At each corner of a window cleaning robot a sprung feeler rides on the glass. Past a free edge it drops and breaks a light beam; when the robot backs up, the pane's edge must push it in again.

Heights are above the glass, on the feeler's axis.
- Guide: a sleeve from 4 to 26.7 mm, bore 13.55 mm at the top and 13.07 at the bottom.
- A cap at 35.2 mm holds the spring down. The spring is 8.4 mm across, 40.5 long when free, 0.092 N/mm; aim for about 1 N on glass.
- Beam: 14 mm from the axis, 28.9 mm up. It is reached through a slit 2.4 mm wide.
- Travel: 3.5 mm down, 1 mm up, with firm stops.

Allow for friction up to 0.4 at the pane's edge and in the sleeve. The glass is wet, and the tip must not scratch it. 120,000 a year.

Sliding wet on glass and in a plastic sleeve calls for acetal, injection moulded in a two-plate mould that is parted at the flange.

The tip is a cone at 35° to the pane, 4.2 mm high, so after a 3.5 mm drop the edge still meets the slope. With friction μ at edge and sleeve it lifts while 1 - μ² > 2μ tan 35°. At 0.4 that is 0.84 against 0.56, before tilt is counted. The end is rounded by 0.8 mm.

The body tapers with the sleeve, from 13.2 mm, and keeps about 0.2 mm a side on glass. A flange at 30.2 mm lands on the sleeve after 3.5 mm. The top, at 34.2, meets the cap after 1 mm.

The flag is 1.6 mm thick and reaches 16 mm out. Its lower edge rides 1.3 mm above the beam and drops into it past an edge.

A deep bore seats the spring 5 mm above the glass, so it is 30.2 mm long: (40.5 - 30.2) x 0.092 = 0.95 N.

The part in build123d (millimetres):

```python
"""Plunger."""

import math
from build123d import *

DRAFT = 0.6  # degrees
PLUNGER_D = 13.2
PLUNGER_OUT = 3.5
PLUNGER_RAMP, RAMP_ANGLE = PLUNGER_OUT + 0.7, 35.0  # height, and slope to the pane, whose edge lifts it again up to a friction of 0.43
PLUNGER_WALL, PLUNGER_FLOOR, PLUNGER_FLANGE_Z = 1.4, 5.0, 30.2
FLAG_T, FLAG_H = 1.6, 4.0  # on glass it stands 1.3 over the light beam, and past an edge it drops into it
GATE_U = -14.0
PLUNGER_SPRING = dict(wire=0.5, outer=8.4, active_coils=12, free_length=40.5)  # 0.95 N on glass


def level(z0, z1):
    """The plane at height z0 that looks toward z1."""
    return Plane((0, 0, z0), x_dir=(1, 0, 0), z_dir=(0, 0, 1 if z1 > z0 else -1))


def on_level(points, z0, z1):
    return [(x, y if z1 > z0 else -y) for x, y in points]


def slab(length, width, radius, z0, z1, draft=0.0, at=((0, 0),), mode=Mode.ADD):
    """Rounded blocks of that size at z0, narrowing toward z1."""
    with BuildSketch(level(z0, z1)) as outline:
        with Locations(*on_level(at, z0, z1)):
            RectangleRounded(length, width, radius) if radius else Rectangle(length, width)
    return extrude(outline.sketch, amount=abs(z1 - z0), taper=draft, mode=mode)


def posts(points, d, z0, z1, draft=DRAFT, mode=Mode.ADD):
    """Round posts of diameter d at z0, narrowing toward z1."""
    with BuildSketch(level(z0, z1)) as outline:
        with Locations(*on_level(points, z0, z1)):
            Circle(d / 2)
    return extrude(outline.sketch, amount=abs(z1 - z0), taper=draft, mode=mode)


def holes(points, d, z0, z1, draft=0.0):
    return posts(points, d, z0, z1, draft, Mode.SUBTRACT)


def turned(profile, mode=Mode.ADD):
    """A polygon of (r, z) revolved about z."""
    with BuildSketch(Plane.XZ) as section:
        Polygon(*profile, align=None)
    return revolve(section.sketch, Axis.Z, mode=mode)


ORIGIN = [(0, 0)]

top, r = PLUNGER_FLANGE_Z + FLAG_H, PLUNGER_D / 2
lean, slope = math.tan(math.radians(DRAFT)), math.tan(math.radians(RAMP_ANGLE))
waist, seat = r - (PLUNGER_FLANGE_Z - PLUNGER_RAMP) * lean, PLUNGER_SPRING["outer"] / 2 - 1.2
with BuildPart() as plunger:
    turned([(0, 0), (waist - PLUNGER_RAMP / slope, 0), (waist, PLUNGER_RAMP), (r, PLUNGER_FLANGE_Z), (0, PLUNGER_FLANGE_Z)])
    fillet(plunger.edges().filter_by(GeomType.CIRCLE).sort_by(Axis.Z)[0], 0.8)
    # Flange, flag and spring seat
    posts(ORIGIN, PLUNGER_D + 2.4, PLUNGER_FLANGE_Z, PLUNGER_FLANGE_Z + 1.5, 0)
    posts(ORIGIN, PLUNGER_D, PLUNGER_FLANGE_Z + 1.5, top)
    slab(-GATE_U + 2, FLAG_T, 0, PLUNGER_FLANGE_Z, top, DRAFT, [(GATE_U / 2 - 1, 0)])
    holes(ORIGIN, PLUNGER_D - 2 * PLUNGER_WALL, top, PLUNGER_FLOOR, DRAFT)
    turned([(0, 1.9), (1, 1.9), (seat, PLUNGER_FLOOR - 1.2), (seat + 0.1, PLUNGER_FLOOR), (0, PLUNGER_FLOOR)], Mode.SUBTRACT)

result = plunger.part
```
